Three small cameras look out of a robot's lid at people's faces, and this part holds them. It stands on a flat metal frame, on two M4 studs at x = -163 mm and y = ±50 mm, with x rearward from the body's centre. Their locknuts are run down from straight above with a socket.

The cameras sit side by side at 40 mm pitch and look forward and 28° upward. The middle one's mounting face is centred at x = -183 mm, 21 mm above the frame. Each camera is 27 mm square, weighs about 30 g, has its cable in the middle of its back, and takes two M3 screws from behind at diagonal corners of a 20 mm square. All sit dry under a cover, and shake as the robot drives. One per robot, 100 a year.

The load is under 100 g, so aim and access decide the shape. One strip of 2 mm 5052, laser cut and folded once, puts all three cameras on a single face, and they can't drift apart in angle. This alloy takes the sharp 118° bend at an inside radius of 2 mm.

The face leans back over its own foot by 28°. That could bury the studs, so I end it 17 mm above the cameras' centres. Its top edge is then still about 10 mm ahead of the stud line, and the socket comes straight down.

The strip is 116 mm wide, which covers the outer cameras with 4 to 5 mm to spare at each end. Behind each camera a 17 mm hole passes the cable, with two 3.4 mm holes for its screws. The line of each lower screw meets the foot only 20 mm behind the face, which bars a straight driver. So the cameras get hexagon socket screws, and go on before the bracket is fitted, with a ball-end key tilted up over the foot. The lowest edge of the cameras stays clear of the bend, so they sit on flat metal.

The model, in CadQuery:

```python
"""Camera bracket. x runs rearward from the body's centre; z is the height above the ground, and the frame's top lies at z = 512."""

import math
import cadquery as cq

THIN = 2
SKIN = 3  # wall of the formed covers
CLEAR = {3: 3.4, 4: 4.5, 5: 5.5, 6: 6.6}  # ISO 273 medium
RIM_Z = 515
LID_TOP = RIM_Z - SKIN
CAMERA_Z = 553
CAMERA_PITCH = 40
CAMERA_TILT = 28
CAMERA_BACK = 42
CAMERA_AIM_X, CAMERA_SCREWS, CAMERA_STUDS = -220, 20, (-163, 100)


def camera_plane():
    """The face of the camera bracket; the cameras look up along its normal, at faces."""
    look = cq.Vector(-math.cos(math.radians(CAMERA_TILT)), 0, math.sin(math.radians(CAMERA_TILT)))
    origin = cq.Vector(CAMERA_AIM_X, 0, CAMERA_Z) - look * CAMERA_BACK
    return cq.Plane(origin=origin, xDir=(0, -1, 0), normal=look)


def camera_spots():
    return [(k * CAMERA_PITCH, 0) for k in (-1, 0, 1)]


def camera_screws(x=0):
    return [(x + k * CAMERA_SCREWS / 2, k * CAMERA_SCREWS / 2) for k in (-1, 1)]


CAMERA_STUD_SPOTS = [(CAMERA_STUDS[0], k * CAMERA_STUDS[1] / 2) for k in (-1, 1)]

face = camera_plane()
top_front = face.toWorldCoords((0, 17, 0))
top_back = face.toWorldCoords((0, 17, -THIN))
slope = math.tan(math.radians(CAMERA_TILT))
knee_outer = (top_front.x - (top_front.z - LID_TOP) * slope, LID_TOP)
knee_inner = (top_back.x - (top_back.z - LID_TOP - THIN) * slope, LID_TOP + THIN)
end_x = CAMERA_STUDS[0] + 8

bracket = (
    cq.Workplane("XZ")
    .polyline(
        [
            (end_x, LID_TOP),
            knee_outer,
            (top_front.x, top_front.z),
            (top_back.x, top_back.z),
            knee_inner,
            (end_x, LID_TOP + THIN),
        ]
    )
    .close()
    .extrude(CAMERA_PITCH + 18, both=True)
)

# the fold
bracket = (
    bracket.edges("|Y")
    .edges(cq.selectors.NearestToPointSelector((knee_inner[0], 0, knee_inner[1])))
    .fillet(THIN)
)
bracket = (
    bracket.edges("|Y")
    .edges(cq.selectors.NearestToPointSelector((knee_outer[0], 0, knee_outer[1])))
    .fillet(2 * THIN)
)

# stud holes in the foot
bracket = (
    bracket.copyWorkplane(cq.Workplane("XY", origin=(0, 0, LID_TOP + THIN)))
    .pushPoints(CAMERA_STUD_SPOTS)
    .hole(CLEAR[4], THIN)
)

# lens and screw holes of the cameras
bracket = (
    bracket.copyWorkplane(cq.Workplane(face))
    .pushPoints(camera_spots())
    .hole(17, THIN)
)
bracket = (
    bracket.copyWorkplane(cq.Workplane(face))
    .pushPoints([screw for x, _ in camera_spots() for screw in camera_screws(x)])
    .hole(CLEAR[3], THIN)
)

result = bracket
```
